- Passes the drive from a 6 mm axle to a wheel rim on a duct crawler.
- All distances run outboard from the end face of a chain sprocket, 16 mm in diameter, which the hub sits against.
- A 2 x 10 mm pin goes crosswise through the axle at 1.5 mm.
- The rim's web begins at 7 mm. It has a 12 mm hexagon pocket, 4 mm deep, with corners of 2 mm radius and a 6 mm hole in its floor.
- A nut outside the rim clamps rim, hub and sprocket together. The clamping force mustn't pass through the pin, and the pin mustn't fall out.
- Torque 0.65 N m, with peaks of 1.9 N m in both directions.
- Wheels are taken off often, in a rental depot.
- Needed: 480 a year.

The clamp fixes the length. The hub reaches from the sprocket to the pocket's floor, 7 + 4 = 11 mm, and bears on those two faces only. Its hexagon is 4.5 mm long, so the shoulder stays 0.5 mm clear of the rim's web.

The pin lies in a slot 2.1 mm wide and 2.8 mm deep, and has play at the floor and toward the sprocket. It drives but carries no clamping load. The slot is 12 mm long in a 16 mm body, so 2 mm of wall closes each end and keeps the pin in.

At 1.9 N m each end of the pin presses with 1,900/(2 x 4) = 240 N on about 4 mm², or 60 N/mm². 6061-T6 takes that.

The hub is turned, then the hexagon and slot are milled. The hexagon measures 11.9 mm across flats, and its corners are turned to 13 mm, which clears the rounded corners of the pocket.

The part in CadQuery (millimetres):

```python
"""Hex hub."""

import math

import cadquery as cq

LEAD = 0.3  # lead-in chamfer of seats and spigots
TRACK = 159
BEARING_BORE = 6
SPROCKET_END = 68
HEX_AF = 12
HEX_PLAY = 0.1
HEX_OVER = 13
HEX_L = 4.5
HEX_DEPTH = 4
HUB_D, HUB_SLOT, HUB_SLOT_L, HUB_SLOT_DEPTH = 16, 2.1, 12, 2.8
WEB_IN = -4.5
HUB_L = TRACK / 2 + WEB_IN + HEX_DEPTH - SPROCKET_END


def section(points):
    """Half section of a round piece, from (radius, z) corners."""
    return cq.Workplane("XZ").polyline(points).close()


def seat(d, depth):
    """A fitted bore with its lead-in."""
    return [(d / 2 + LEAD, depth), (d / 2, depth - LEAD), (d / 2, 0)]


HUB_OUTLINE = [(HUB_D / 2, 0), (HUB_D / 2, HUB_L - HEX_L), (HEX_OVER / 2, HUB_L - HEX_L), (HEX_OVER / 2, HUB_L - 0.5), (HEX_OVER / 2 - 0.5, HUB_L)]

hex_cutter = (
    cq.Workplane("XY", origin=(0, 0, HUB_L))
    .circle(HUB_D / 2)
    .polygon(6, (HEX_AF - HEX_PLAY) / math.cos(math.pi / 6))
    .extrude(-HEX_L)
)
slot = cq.Workplane("XY").slot2D(HUB_SLOT_L, HUB_SLOT).extrude(HUB_SLOT_DEPTH)

result = (
    section([*HUB_OUTLINE, *seat(BEARING_BORE, HUB_L)])
    .revolve(360, (0, 0, 0), (0, 1, 0))
    .cut(hex_cutter)
    .cut(slot)
)
```
